The electronics at the end of a robot's wrist need a cover against dust, splashes and knocks. Heights z are from the joint's output face, along its axis.

The housing below is a cylinder, 110 mm outside and 96 inside. Its rim is tilted 11°, crosses the axis at z 142.3 and is highest on the +x side. A foam gasket lies on it, 3 mm thick and 2 when squeezed. Three slender threaded posts, M3, end at z 180.1 on a 67 mm circle at 60°, 180° and 300° from +x. They stand on the stack of electronics, so they must not take side blows. The stack is widest at its circuit board, 88 mm across, at z 142 to 143.6. Wires lie between the posts and need the room up to their ends.

The cap comes off for service with a hand tool. 200 a year.

Side blows are the awkward part, since the only screws go into thin posts. Three tabs, 16 mm wide, reach 5 mm past the seam into the housing, with about 0.5 mm of play between their corners and its wall. A knock should bend the posts until that play is closed, and then go into the casting. Thin ribs tie the tabs to the shell.

As drawn, the circuit board may be hit first. The tabs' flat inner faces pass it with only 0.4 mm to spare, but a knock square on one tab can shift the cap 0.7 mm (0.47 / cos 50°) before the other two meet the wall. The board follows the bending posts only in part, so its edge can take the blow. The tabs must be curved to the bore: still 2 mm thick, with their outside at a radius of 47.5 mm by the rim, they clear the board by 1.1 mm, and the wall stops the cap after 0.8.

The cap is moulded in ABS with 2.5 mm walls. Its walls draw along the axis with at least a little taper, 1° on the outside, so a simple two-part tool without slides is enough at this volume. The tool parts along the tilted rim.

Three wells in the roof sink the M3 heads 3.5 mm. Their undersides land on the posts at z 180.1, which squeezes the gasket to 2 mm however hard the screws are turned. The top edge is rounded to 13 mm, so it glances off obstacles.

CAD program (FreeCAD, mm):

```python
"""Flange cap."""

import FreeCAD as App
import Part
from FreeCAD import Vector
from math import cos, radians, sin, tan

CLEAR = {3: 3.4, 4: 4.5, 5: 5.5, 6: 6.6, 8: 9, 10: 11, 12: 13.5}
MOULD_DRAFT = 1
BOARD_T = 1.6
SMALL = dict(length=50, shield=10, post_pcd=67, post=40, spacer=10)
SIZE_20 = dict(motor=SMALL, length=42)
PLATE_T = 1.5
WRIST_3 = dict(gear=SIZE_20, d=110, end=153)
WRIST_WALL = 7
CAP_SLANT = 11
CAP_POST = 25
CAP_T = 2.5
CAP_SUNK = 3.5
GASKET_SQUEEZED = 2
CAP_TAB_W = 16
CAP_TAB_T = 2
CAP_TAB_DEPTH = 5
CAP_ROUND = 13
Z = Vector(0, 0, 1)


def polar(r, angle):
    return r * cos(radians(angle)), r * sin(radians(angle))


def circle_of(pcd, count, first=0):
    return [polar(pcd / 2, first + 360 * k / count) for k in range(count)]


def brake_z(motor):
    return motor["length"] + motor["shield"]


def board_z(motor):
    return brake_z(motor) + motor["post"]


def cable_plate_z(motor):
    return board_z(motor) + BOARD_T + motor["spacer"]


def posts(motor):
    return circle_of(motor["post_pcd"], 3, 60)


def cap_seam(w):
    """The slanted face between a wrist housing and its cap, highest on +x."""
    return App.Placement(Vector(0, 0, w["end"] - w["d"] / 2 * tan(radians(CAP_SLANT))),
                         App.Rotation(Vector(0, 1, 0), -CAP_SLANT))


def below_seam(w, offset):
    """All that lies under the seam, moved along its normal by the offset."""
    block = Part.makeBox(200, 200, 100, Vector(-100, -100, offset - 100))
    return block.transformed(cap_seam(w).toMatrix())


def cap_top(w):
    return w["gear"]["length"] + cable_plate_z(SMALL) + PLATE_T + CAP_POST + CAP_T + CAP_SUNK


w = WRIST_3

top, low, tab = cap_top(w), w["end"] - w["d"] * tan(radians(CAP_SLANT)), w["d"] / 2 - WRIST_WALL - 1.4
foot = low - CAP_TAB_DEPTH


def cap_dome(inset):
    """The cap's full outer form, set in on its side and roof."""
    def radius(z):
        return w["d"] / 2 - (z - low) * tan(radians(MOULD_DRAFT)) - inset / cos(radians(MOULD_DRAFT))

    roof = top - inset
    cone = Part.makeCone(radius(foot), radius(roof), roof - foot, Vector(0, 0, foot))
    # the seam line of the round side lies behind a wall, at 180 degrees
    cone = cone.rotated(Vector(0, 0, 0), Z, 180)
    rim = max(cone.Edges, key=lambda e: e.CenterOfMass.z)
    return cone.makeFillet(CAP_ROUND - inset, [rim])


def cap_walls(reach, width):
    """Three like walls that rise into a cap's roof."""
    def section(z, grow):
        near, far, side = reach[0] - grow, reach[1] + grow, width / 2 + grow
        return Part.makePolygon([Vector(near, -side, z), Vector(far, -side, z), Vector(far, side, z),
                                 Vector(near, side, z), Vector(near, -side, z)])

    wall = Part.makeLoft([section(foot, 0), section(top, (top - foot) * tan(radians(0.6)))], True, True)
    # the walls end halfway into the shell
    inside = cap_dome(CAP_T / 2)
    return [wall.rotated(Vector(0, 0, 0), Z, angle).common(inside) for angle in (60, 180, 300)]


cap = cap_dome(0).cut(cap_dome(CAP_T))
cap = cap.fuse(cap_walls((tab - 1, w["d"] / 2 - 1.5), 1.2))
cap = cap.cut(below_seam(w, GASKET_SQUEEZED))

under = below_seam(w, -CAP_TAB_DEPTH)
cap = cap.fuse([wall.cut(under) for wall in cap_walls((tab - CAP_TAB_T, tab), CAP_TAB_W)])

flare = CAP_SUNK * tan(radians(3))
cap = cap.fuse([Part.makeCone(9.6 / 2, 9.6 / 2 + flare, CAP_SUNK, Vector(x, y, top - CAP_SUNK - CAP_T))
                for x, y in posts(SMALL)])
for x, y in posts(SMALL):
    cap = cap.cut(Part.makeCone(6.4 / 2, 6.4 / 2 + flare, CAP_SUNK, Vector(x, y, top - CAP_SUNK)))
    cap = cap.cut(Part.makeCylinder(CLEAR[3] / 2, CAP_T, Vector(x, y, top - CAP_SUNK - CAP_T)))

result = cap.removeSplitter()
Part.show(result)
```
